In a toy spider, this part swings four legs at once from one cam. It turns on an upright post, 4.84 mm across at its seat and drafted 0.6 degrees; heights count from that seat. Four upright leg pins, 3 mm across, stand 21 mm from the post at -35, 16, 164 and 215 degrees, on legs pivoted 30 mm out, and reach down to 2.7 mm. At 90 degrees, 16.5 mm out, turns an eccentric 6.6 mm across with 1.2 mm throw, between heights 2.4 and 5.5; it must rock the part 4.2 degrees each way, 2.7 times a second. Another rocker turns above 5.5 mm. A child may hold a leg at the end of its swing: its pin then stays still while the drive asks for 2.8 mm more, and nothing may break. We need 100,000 a year, for indoor use with grease.

The held leg decides the shape, because 2.8 mm of give has to come from this part. Acetal bends repeatedly and slides well on the post and pins, and the whole part moulds flat in one shot.

Each fork stands on its own stem. The stem tapers from 1.6 mm wide at the post's axis to 0.85 at the fork, which spreads the bending, and 1.3 mm radii ease its root. At about 1.5 N/mm, 2.8 mm costs 4.2 N and some 39 MPa, still to be proved in repeated use. The stems are 5.2 mm high, so they give sideways but hardly sag.

The forks have 3.2 mm slots, open outward because a pin's distance from the post changes as its leg swings. Forks and tail are 2.8 mm thick. The tail's slot is 6.8 mm wide and lets the eccentric slide 1.5 mm each way, against its 1.2 mm throw. The eye is 5.04 mm, for 0.2 of play at the post's thickest point.

The model, in FreeCAD:

```python
"""Lower rocker. Four forks for two pairs of legs, each on a springy stem, and a slotted tail for its eccentric.

z = 0 is the underside of the forks and the tail; the face that rests on the post's seat lies at z = -2.4.
SEAM, LEG_Z and ROCKER_Z count from the floor under the toy."""

import math
import FreeCAD as App
import Part
from FreeCAD import Vector

SEAM = 23.3  # where the shells meet, round the thorax
LEG_Z = 20
CENTRE = (0, 2)  # rocker post
PIVOT_R, LEVER = 30, 9
LEGS = {
    "front": dict(azimuth=-35, heading=-52, bow=(56, -32), bend=11, rocker="lower",
                  spine=[(12, LEG_Z, 7), (26, 36, 7.6), (51, 50, 7.4), (77, 45, 7.7), (94, 39, 7.3), (103, 23, 6.4), (112, 20, 6)]),
    "second": dict(azimuth=-13, heading=-7, bow=(46, 15), bend=10, rocker="upper",
                   spine=[(7.8, LEG_Z, 6.7), (32, 46.5, 7.3), (61, 35, 7.2), (68, 15.5, 7), (77, 11.5, 6.5)]),
    "third": dict(azimuth=16, heading=9, bow=(39, 21), bend=10, rocker="lower",
                  spine=[(7.5, LEG_Z, 6.7), (22, 28, 7.2), (35.5, 43, 7.1), (57, 38, 7), (72, 28, 7), (81, 19.5, 6.7), (90, 15.5, 6.4)]),
    "rear": dict(azimuth=37, heading=38, bow=(47, 14), bend=10, rocker="upper",
                 spine=[(15, LEG_Z, 6.7), (29, 35.5, 7.2), (46, 48.5, 7.1), (73, 38, 7), (83, 17.5, 6.7), (93.5, 13.5, 6.6)]),
}
POST_D = 4.5
LEG_PIN_D = 3
DRAFT = 0.6
SLOPE = math.tan(math.radians(DRAFT))
PLAY = 0.2
END_PLAY = 0.15
LEAD_IN = 0.3
CAM_AT, CAM_THROW = (0, 18.5), 1.2  # 20 degrees at a leg, of which play takes up to 6
ROCKER_Z, ROCKER_T, ROCKER_HUB_D, PRONG = 9.4, 2.8, 7.8, 1.4
STEM_W, STEM_H, STEM_R = (1.6, 0.85), 5.2, 1.3  # width on the rocker's axis and at the fork, height, and root radius
ROCKERS = {"lower": dict(z=ROCKER_Z, drop=STEM_H - ROCKER_T, relief=0, eccentric=6.6, phase=90),
           "upper": dict(z=ROCKER_Z + ROCKER_T + END_PLAY, drop=0, relief=1.2, eccentric=10.2, phase=0)}
Z = Vector(0, 0, 1)


def mouths(places, face, way, d):
    """Lead-in chamfers of holes that run that way from a face."""
    return [Part.makeCone(d / 2 + LEAD_IN, d / 2 - LEAD_IN, 2 * LEAD_IN, Vector(*at, face), Z * way) for at in places]


def rounds(places, root, tip, d):
    """Pin holes, and hubs too short to need draft."""
    return [Part.makeCylinder(d / 2, abs(tip - root), Vector(*at, root), Vector(0, 0, tip - root)) for at in places]


def polar(r, angle):
    return Vector(r * math.cos(angle), r * math.sin(angle), 0)


def line(a, b):
    return Part.LineSegment(a, b).toShape()


def arc(a, b, c):
    return Part.Arc(a, b, c).toShape()


def prism(edges, z, height):
    face = Part.Face(Part.Wire(edges))
    face.translate(Vector(0, 0, z))
    return face.extrude(Vector(0, 0, height))


def oblong(y, travel, d, height):
    """Round-ended block along y, centred on x = 0."""
    r, low, high = d / 2, y - travel / 2, y + travel / 2
    a, b, c, e = Vector(r, low, 0), Vector(r, high, 0), Vector(-r, high, 0), Vector(-r, low, 0)
    return prism([line(a, b), arc(b, Vector(0, high + r, 0), c), line(c, e), arc(e, Vector(0, low - r, 0), a)], 0, height)


level = "lower"

rocker = ROCKERS[level]
slot, follower, tail = LEG_PIN_D + PLAY, rocker["eccentric"] + PLAY, CAM_AT[1] - CENTRE[1]
pins, fork_w, hub = PIVOT_R - LEVER, slot + 2 * PRONG, ROCKER_HUB_D / 2
neck, prongs = pins - fork_w / 2 - 0.3, pins + 2.6
arms = sorted(a for leg in LEGS.values() if leg["rocker"] == level for a in (leg["azimuth"], 180 - leg["azimuth"]))

# hub and stems in one outline, with the root radii drawn in
stem_end = neck + 1.1
lean = math.atan((STEM_W[0] - STEM_W[1]) / 2 / stem_end)
swing = math.asin((STEM_W[0] / 2 * math.cos(lean) + STEM_R) / (hub + STEM_R)) - lean  # from the stem's axis to the root radius's centre
root_at = polar(hub + STEM_R, swing)
square = math.pi / 2 - lean
side = [polar(hub, swing),
        root_at - polar(STEM_R, (swing + square) / 2),
        root_at - polar(STEM_R, square),
        Vector(stem_end, STEM_W[1] / 2, 0)]
outline = []
for arm, following in zip(arms, arms[1:] + [arms[0] + 360]):
    turn = App.Rotation(Z, arm)
    right = [turn.multVec(Vector(p.x, -p.y, 0)) for p in side]
    left = [turn.multVec(p) for p in side]
    outline += [
        arc(*right[:3]),
        line(right[2], right[3]),
        line(right[3], left[3]),
        line(left[3], left[2]),
        arc(left[2], left[1], left[0]),
        arc(left[0], polar(hub, math.radians((arm + following) / 2)), polar(hub, math.radians(following) - swing)),
    ]
stems = prism(outline, -rocker["drop"], STEM_H)

bend, outer, inner = neck + fork_w / 2, fork_w / 2, slot / 2
jaws = prism([
    line(Vector(prongs, -outer, 0), Vector(bend, -outer, 0)),
    arc(Vector(bend, -outer, 0), Vector(neck, 0, 0), Vector(bend, outer, 0)),
    line(Vector(bend, outer, 0), Vector(prongs, outer, 0)),
    line(Vector(prongs, outer, 0), Vector(prongs, inner, 0)),
    line(Vector(prongs, inner, 0), Vector(bend, inner, 0)),
    arc(Vector(bend, inner, 0), Vector(bend - inner, 0, 0), Vector(bend, -inner, 0)),
    line(Vector(bend, -inner, 0), Vector(prongs, -inner, 0)),
    line(Vector(prongs, -inner, 0), Vector(prongs, -outer, 0)),
], rocker["relief"], ROCKER_T - rocker["relief"])
forks = [jaws.rotated(Vector(0, 0, 0), Z, arm) for arm in arms]

yoke = Part.makeBox(5, tail, ROCKER_T, Vector(-2.5, 0, 0))
yoke = yoke.fuse(oblong(tail, 2 * CAM_THROW + 0.4, follower + 2 * PRONG, ROCKER_T))
yoke = yoke.cut(oblong(tail, 2 * CAM_THROW + 0.4, follower, ROCKER_T))

part = stems.multiFuse(forks + [yoke]).removeSplitter()
eye = POST_D + 2 * SLOPE * (SEAM - rocker["z"] + rocker["drop"]) + PLAY
for tool in rounds([(0, 0)], -STEM_H, STEM_H, eye) + mouths([(0, 0)], -rocker["drop"], 1, eye):
    part = part.cut(tool)

result = part.removeSplitter()
Part.show(result)
```
